The finder of a small telescope comes off for packing, and its bracket is held by two M3 studs in the main tube. I need the nut for these studs, to be worked with finger and thumb and no tool.

Datum is the bracket's ABS seat, square to the stud. The seat is about 12 x 11 mm, with a slot 3.6 mm wide through it for the stud. The stud stands 6.7 mm above the seat. Other parts of the bracket leave a clear radius of 10 mm round it.

Fingers give about 0.1 N m, so roughly 170 N of clamp. The seat must not be crushed, and the nut must not rust in dew. Each telescope takes two, which makes 100,000 a year.

Finger force and a soft seat decide this nut. It is turned from 6061-T6 aluminium bar, knurled, tapped and parted in one run, then anodised against the dew.

The head is 11 mm across and 7 mm high, enough for a fingertip while staying well inside the 10 mm radius. Below it a neck, 7 mm across and 2 mm high, lifts the knurl off the bracket, so the fingers reach the whole rim and the knurl does not scrape the plastic.

The neck's face spans the 3.6 mm slot and bears on about 14 mm² beside it. At 170 N that is 12 MPa, which ABS stands.

The thread runs right through, which is simplest to tap. The nut is 9 mm high in all, so the stud engages 6.7 mm, more than twice its diameter, and its end stays 2.3 mm below the top where it cannot scratch a finger.

The model, in CadQuery:

```python
"""Thumb nut."""

import cadquery as cq

NUT_D, NUT_H, NUT_NECK_D, NUT_NECK_H = 11, 7, 7, 2

r, top = NUT_D / 2, NUT_NECK_H + NUT_H

result = (
    cq.Workplane("XY")
    .circle(NUT_NECK_D / 2)
    .extrude(NUT_NECK_H)
    .faces(">Z")
    .workplane()
    .circle(r)
    .extrude(NUT_H)
    .faces(">Z")
    .edges()
    .chamfer(0.5)
    .faces(">Z")
    .workplane()
    .hole(3)
)
```
